- The rear half of an equipment cover on the right shelf of a tracked carrier.
- Datum: deck surface, shelf's centre line, seam with the front half. That half is 274 mm wide and 257 mm high, with 26.5 mm sloped shoulders; the outlines must line up.
- The next cover starts at x = 371 mm.
- A separate 1.5 mm end wall is welded in, flush with this half's rear edge, and closes it. Cables pass under its lower corners.
- The shelf's rims have outer faces at ±135 mm and are 48 mm high, with M6 threads at x = 86 and 277, 38 mm up.
- Outer side: a latch plate laps the seam, on M6 screws at x = 13, 38 and 116 mm up. Only the lower one has a thread behind it.
- Inner side: a charging socket, centred at x = 161, 132 mm up, must be reached by hand. A rubber flap hangs over it from two screws at x = 145 and 177, 207 mm up.
- Warm electronics and a battery inside; rain and mud outside.
- 200 a year.

Heat has to get out and rain must not get in. Louvres do both: five rows, 140 mm long, raised 8 mm and open downward. They sit on the outer wall only, away from the cargo and the hatch.

At 200 a year I use 1.5 mm DC01, which forms without cracking. A turret press punches holes and louvres with standard tools, and four bends follow. The shell is 358 mm long. It starts 1 mm behind the seam and repeats the front half's outline.

Left open, that 1 mm gap would let rain drip in through the roof. So I cover it with a strip of 1 mm EPDM, 65 mm wide, over the roof and down both walls: glued to this half as far as x = 45 mm, and lapping the front half by 20 mm. The strip is a piece of its own, glued on after painting, so the program draws the shell alone. It runs under the latch plate, whose two screws pass through it. I've asked the plate's designer for M6 x 12 screws instead of M6 x 10, as the strip takes 1 mm of the lower one's grip in the rim.

It goes over the rims, with 0.5 mm of play a side, and laps them by 24 mm, so water runs off outside. Four 6.6 mm holes take the shelf's screws. At the latch, one more such hole lets the lower screw through, and an 8.7 mm hole above it takes a clinch nut.

The hatch in the inner wall is 56 x 84 mm, enough for a plug and the fingers round it. Two 3.3 mm holes above it take the flap's tapping screws.

The part in build123d (millimetres):

```python
"""Pod rear right. The seam is at x = 331 and the deck surface at z = 348; +y is the outer side."""

from build123d import *

SHELF_Y = 135
SEAM_Z = 372
SCREW_Z = 386
COVER_PLAY = 0.5
SKIN_T = 1.5
POD_Y, POD_TOP, POD_CHAMFER, POD_SEAM, POD_END = SHELF_Y + COVER_PLAY + SKIN_T, 605, 26.5, 331, 690
LOUVRE_L, LOUVRE_W, LOUVRE_H = 140, 16, 8
LOUVRE_X, LOUVRE_Z = (180, 472), [452 + 26.5 * k for k in range(5)]
REAR_SCREWS_X = (417, 608)
HASP_X = 344
HASP_Z = 464
FLAP_X = 492
FLAP_SCREW_Z = 555
HATCH_Z = 480
BAND_SCREWS = (-16, 16)
METRIC = {3: (0.5, 3.4, 5.5, 2.5, 5.5, 2, 2.4), 4: (0.7, 4.5, 7, 3, 7, 2.8, 3.2), 5: (0.8, 5.5, 8.5, 4, 8, 3.5, 4.7), 6: (1, 6.6, 10, 5, 10, 4, 5.2),
          8: (1.25, 9, 13, 6, 13, 5.3, 6.8), 10: (1.5, 11, 16, 8, 16, 6.4, 8.4), 12: (1.75, 13.5, 18, 10, 18, 7.5, 10.8)}
CLEAR = {d: row[1] for d, row in METRIC.items()}
PILOT_HOLE = 3.3
CLINCH_HOLE = {5: 6.4, 6: 8.7}
CUT = Mode.SUBTRACT


def side_view(y):
    """The upright plane at y, sketched in (x, z). It extrudes toward -y."""
    return Plane.XZ.offset(-y)


def bent(points, t):
    """The section of a bent sheet, t thick to the left of the points, with inside radii of t."""
    path = [Vector(*p) for p in points]
    ways = [(b - a).normalized() for a, b in zip(path, path[1:])]
    lefts = [Vector(-w.Y, w.X) for w in ways]
    back = [path[0] + lefts[0] * t, *(p + (m + n) * (t / (1 + m.dot(n))) for p, m, n in zip(path[1:], lefts, lefts[1:])), path[-1] + lefts[-1] * t]
    with BuildSketch() as section:
        Polygon(*path, *back[::-1], align=None)
        for p, q, before, after in zip(path[1:], back[1:], ways, ways[1:]):
            outer, inner = (p, q) if before.cross(after).Z > 0 else (q, p)
            fillet(section.vertices().sort_by_distance(inner)[0], t)
            fillet(section.vertices().sort_by_distance(outer)[0], 2 * t)
    return section.sketch


def outline(*points):
    with BuildSketch() as shape:
        Polygon(*points, align=None)
    return shape.sketch


def circles(d, spots):
    with BuildSketch() as shape:
        with Locations(*spots):
            Circle(d / 2)
    return shape.sketch


def hood_line(half, low, top, bevel):
    """The outside of a cover with two chamfered shoulders."""
    return [(half, low), (half, top - bevel), (half - bevel, top), (bevel - half, top), (-half, top - bevel), (-half, low)]


POD_LINE = hood_line(POD_Y, SEAM_Z, POD_TOP, POD_CHAMFER)


def louvre():
    """The shape that a louvre punch raises, open toward -y."""
    l, w, h = LOUVRE_L / 2, LOUVRE_W / 2, LOUVRE_H
    with BuildPart() as hood:
        extrude(Plane.YZ * outline((-w, 0), (w, 0), (-w, h)), l, both=True)
        extrude(Plane.XZ * outline((-l, 0), (l, 0), (l - h, h), (h - l, h)), w, both=True, mode=Mode.INTERSECT)
    return hood.part


def louvre_places(x, walls):
    return [Plane((x, k * POD_Y, z), x_dir=(-k, 0, 0), z_dir=(0, k, 0)).location for k in walls for z in LOUVRE_Z]


def rear_shell(side):
    """Over the front battery: the hasp on its outer wall, a hatch in its inner wall."""
    with BuildPart() as part:
        # An EPDM strip, glued on after painting, covers the 1 mm gap at the seam
        extrude(Plane.YZ.offset(POD_SEAM + 1) * bent(POD_LINE, SKIN_T), POD_END - POD_SEAM - 1)
        extrude(Plane.XZ * circles(CLEAR[6], [(x, SCREW_Z) for x in REAR_SCREWS_X]), POD_Y, both=True, mode=CUT)
        with BuildSketch(side_view(POD_Y)):
            with Locations((HASP_X, SCREW_Z)):
                Circle(CLEAR[6] / 2)
            with Locations((HASP_X, HASP_Z)):
                Circle(CLINCH_HOLE[6] / 2)
        extrude(amount=SKIN_T, mode=CUT)
        with BuildSketch(side_view(SKIN_T - POD_Y)):
            with Locations((FLAP_X, HATCH_Z)):
                Rectangle(56, 84)
            with Locations(*[(FLAP_X + dx, FLAP_SCREW_Z) for dx in BAND_SCREWS]):
                Circle(PILOT_HOLE / 2)
        extrude(amount=SKIN_T, mode=CUT)
        if side < 0:
            mirror(about=Plane.XZ, mode=Mode.REPLACE)
    return part.part


shell = rear_shell(1)
places = louvre_places(LOUVRE_X[1], [1])

with BuildPart() as part:
    add(shell)
    add([place * louvre() for place in places])
    add([place * Pos(0, 0, -SKIN_T) * louvre() for place in places], mode=CUT)

result = part.part
```
